Inside each removable wing of an 18 kg aircraft, a 30 mm square carbon socket receives the tube that joins wing to body, and this upright part ties the socket's front face to both skins; 80 are needed a year. Measured outward from the wing's root face and up from the socket's axis, the skins' inner faces lie at +38.9 and -42.4 mm at the root, +30.7 and -31.2 at 124 mm, and +24.1 and -22.6 at 244 mm, while a 6 mm root rib stands from 6 to 12 mm and another 6 mm rib, lowered in from above, crosses from 253.7 to 259.7 mm, where the socket ends. At 4 g the joint carries 132 N m, which loads this part with up to about 400 N, up at one end of the socket and down at the other, from -20 to +55 °C.

This is a flat shear web, so I laser-cut it from 6 mm birch plywood, which glues well to socket, ribs and skins. It is about 80 mm high at the root and 43 mm at the outer end. The weakest section is the 31 mm left under the outer rib's slot, where 400 N gives a mean shear of 400 / (6 × 31) = 2.2 MPa.

The outline follows both skins with 0.15 mm for glue. A tenon 20 mm high fills the root rib's thickness and sets the web's height and position while the glue cures.

The outer rib drops over the web, so the web has a slot open at the top, 6.2 mm wide and about 14 mm deep. That is three tenths of the height, which leaves most of the section for shear. The web runs about 10 mm past the rib, so the slot has wood on both sides.

CAD program (CadQuery, mm):

```python
"""Front joiner web.

The plate is drawn flat: x runs outward from the aircraft's centreline, with the wing's root face at x = 316.3,
y runs up from the socket's axis, and the thickness is centred on z = 0.
In the functions that give the skins' shape, y runs forward from the aircraft's nose and z up.
"""

import math
import cadquery as cq

TOP, BELLY = 1, -1
ROWS = [(0, 3, -747, 56, 66), (160, -10, -727, 52, 59), (316, -47, -668, 42, 42), (440, -87, -611, 34, 31), (560, -131, -556, 28, 23),
        (680, -179, -522, 23, 17.5), (780, -221, -514, 20, 14.5), (900, -272, -528, 17.5, 12), (1030, -328, -557, 16, 10.7),
        (1170, -388, -602, 15, 10), (1750, -638, -830, 13.5, 9)]
HALF_SPAN, ROOT = ROWS[-1][0], ROWS[2][0]
REFLEX = 0.05  # the mean line dips behind mid-chord and rises again
WASHOUT = 7  # drop of the tip's leading edge, 2 degrees
SKIN = 1.4
SEAM = 0.12  # glue line between upper and lower skin
GLUE = 0.15  # glue line between a skin and what is bonded to it
PLAY = 0.2  # in slots and mortises
THICK = 6
NOTCH_SHARE = 0.3  # of a plain web's height is notched where a rib crosses
ROOT_GAP = 0.3
WING_ROOT = ROOT + ROOT_GAP
FIN_T = 6
JOINER_Y = -240
SOCKET = 30
SOCKET_END = 570
RIB_X = SOCKET_END + THICK / 2
TENON = 20


def slopes(column):
    """Slopes of a cubic spline through one column of ROWS: level at the centreline, and straight along the outer panel."""
    x, v = [r[0] for r in ROWS], [r[column] for r in ROWS]
    steps = [b - a for a, b in zip(x, x[1:])]
    rates = [(b - a) / h for a, b, h in zip(v, v[1:], steps)]
    out = [0, *rates[1:], rates[-1]]
    for _ in range(40):
        for k in range(1, len(ROWS) - 2):
            share = steps[k] / (steps[k - 1] + steps[k])
            out[k] = (share * (3 * rates[k - 1] - out[k - 1]) + (1 - share) * (3 * rates[k] - out[k + 1])) / 2
    return out


SLOPES = {column: slopes(column) for column in range(1, 5)}


def row(x):
    """Leading edge, trailing edge, height and depth at x."""
    k = min(sum(r[0] <= abs(x) for r in ROWS), len(ROWS) - 1) - 1
    a, b = ROWS[k], ROWS[k + 1]
    h = b[0] - a[0]
    t = (abs(x) - a[0]) / h
    return [(1 + 2 * t) * (1 - t) ** 2 * a[c] + t * (1 - t) ** 2 * h * SLOPES[c][k] + t * t * (3 - 2 * t) * b[c] + t * t * (t - 1) * h * SLOPES[c][k + 1] for c in range(1, 5)]


def aerofoil(x, w, side):
    """y and z of the skin's inner face at x; w is the root of the share of the chord."""
    front, back, height, depth = row(x)
    chord, u = front - SKIN - back, w * w
    full = 2.969 * w - 1.26 * u - 3.516 * u ** 2 + 2.843 * u ** 3 - 1.036 * u ** 4
    drop = WASHOUT * (max(abs(x) - ROOT, 0) / (HALF_SPAN - ROOT)) * (1 - u)
    return back + chord * (1 - u), side * (((height if side == TOP else depth) - SKIN) * full + SEAM / 2) - REFLEX * chord * u * u * (1 - u) - drop


def level(x, y, side, out=0):
    """Height at x, y of the surface that lies so far outside the skin's inner face."""
    front, back = row(x)[:2]
    w = math.sqrt(max(front - SKIN - y, 1e-4) / (front - SKIN - back))
    a, b = aerofoil(x, w - 1e-5, side), aerofoil(x, w + 1e-5, side)
    return aerofoil(x, w, side)[1] + side * out * math.hypot(1, (b[1] - a[1]) / (b[0] - a[0]))


def spread(a, b, count):
    return [a + (b - a) * k / count for k in range(count + 1)]


WING_RIB_FACE = WING_ROOT + FIN_T + THICK
WEB_Y = JOINER_Y + (SOCKET + THICK) / 2
WEB_END = SOCKET_END + THICK + 10


def web_level(x, side):
    """Height of the web's edge at x, where both of its faces clear the skin."""
    return side * min(side * level(x, WEB_Y + k * THICK / 2, side, -GLUE) for k in (1, -1))


# The web's outline between the skins
stations = [WING_RIB_FACE + (WEB_END - WING_RIB_FACE) * (1 - math.cos(t)) / 2 for t in spread(0, math.pi, 36)]
top, belly = ([(x, web_level(x, side)) for x in stations] for side in (TOP, BELLY))

# The slot, open at the top, by which the web and the rib cross
rib_top = min(level(RIB_X + k * THICK / 2, WEB_Y, TOP, -GLUE) for k in (1, -1))
web_top = web_level(RIB_X, TOP)
root = (web_top + rib_top) / 2 - NOTCH_SHARE * (web_top - web_level(RIB_X, BELLY))
slot = (
    cq.Workplane("XY")
    .box(THICK + PLAY, 90, 2 * THICK, centered=(True, False, True))
    .translate((RIB_X, root - PLAY, 0))
)

tenon = cq.Workplane("XY").box(2 * THICK, TENON, THICK).translate((WING_RIB_FACE, 0, 0))

result = (
    cq.Workplane("XY")
    .moveTo(*belly[0])
    .spline(belly[1:], includeCurrent=True)
    .lineTo(*top[-1])
    .spline(top[-2::-1], includeCurrent=True)
    .close()
    .extrude(THICK / 2, both=True)
    .union(tenon)
    .cut(slot)
)
```
